- Part of a slipping clutch on a motor shaft. One lies on the outer side of each of two dry friction rings, and must turn with the shaft so that only the friction faces slide.
- Datum: the shaft's axis. The shaft is 24.96 mm in diameter, with one flat 11.5 mm from the axis.
- Friction ring: 25.2 mm bore, 32 mm outside.
- On its other side it meets either a 30 mm shaft shoulder or the inner edge of a disc spring with a 25.4 mm bore.
- Clamping force 400 N; torque up to 2.4 Nm on each.
- Dry, with some friction dust.
- 30,000 a year.

If this washer could turn on the shaft, steel would rub on the shoulder or the spring and the slip torque would drift. So its hole is a D: 25.1 mm in diameter with a flat 11.55 mm from the centre, which leaves 0.05 mm at the shaft's flat.

The drive works at the edge of the flat, about 4.85 mm from its middle. There 2.4 Nm makes some 500 N. On a 1 mm thick washer this is a high local pressure, roughly 500 MPa if it spreads over 1 mm, so soft sheet would give way. I stamp it from hard spring steel strip, which is also flat and smooth enough for the friction ring.

The outside is 32 mm, equal to the friction ring, so the lining is backed over its full width and wears without a step. At 30,000 a year a simple blanking die is worth having, and the washer needs no machining.

The model, in build123d:

```python
"""Clutch washer arm."""

from functools import cache
from build123d import *

class Sizes:
    def __init__(self, **sizes):
        vars(self).update(sizes)


ARM_SET = Sizes(name="arm", shaft=25, flat=11.5, bore=20, tube=17, tube_bearing=(17, 23, 4), hub=9, posts=44, ring=39, board=96, wire=3, drop=56,
                clutch=6.8, star_hub=34, spoke=8, washer=32, washer_thick=1, lining=0.8,
                inner_socket=25.5, outer_socket=28.5, phase_socket=37.5, tie=5.2, bus_plug=(8, 10.2, 5.2), phase_plug=(8, 20.5, 8.4), contact=9,
                bearing=(30, 42, 7), seal=(35, 52, 7), circlip=(23.9, 1.2, 3, 4.4, 2, 4.2), encoder_sockets=(19, 32))
UP = (Align.CENTER, Align.CENTER, Align.MIN)


def star_bore(s):
    return s.shaft + 0.1


def washer_flat(s):
    return s.flat + 0.05


@cache
def make_clutch_washer(s):
    """One behind each friction ring. It turns with the shaft, so that nothing rubs on the shoulder, the springs or the circlip."""
    with BuildPart() as washer:
        Cylinder(s.washer / 2, s.washer_thick, align=UP)
        with BuildSketch():
            Circle(star_bore(s) / 2)
            split(bisect_by=Plane.YZ.offset(washer_flat(s)), keep=Keep.BOTTOM)
        extrude(amount=s.washer_thick, mode=Mode.SUBTRACT)
    return washer.part


result = make_clutch_washer(ARM_SET)
```
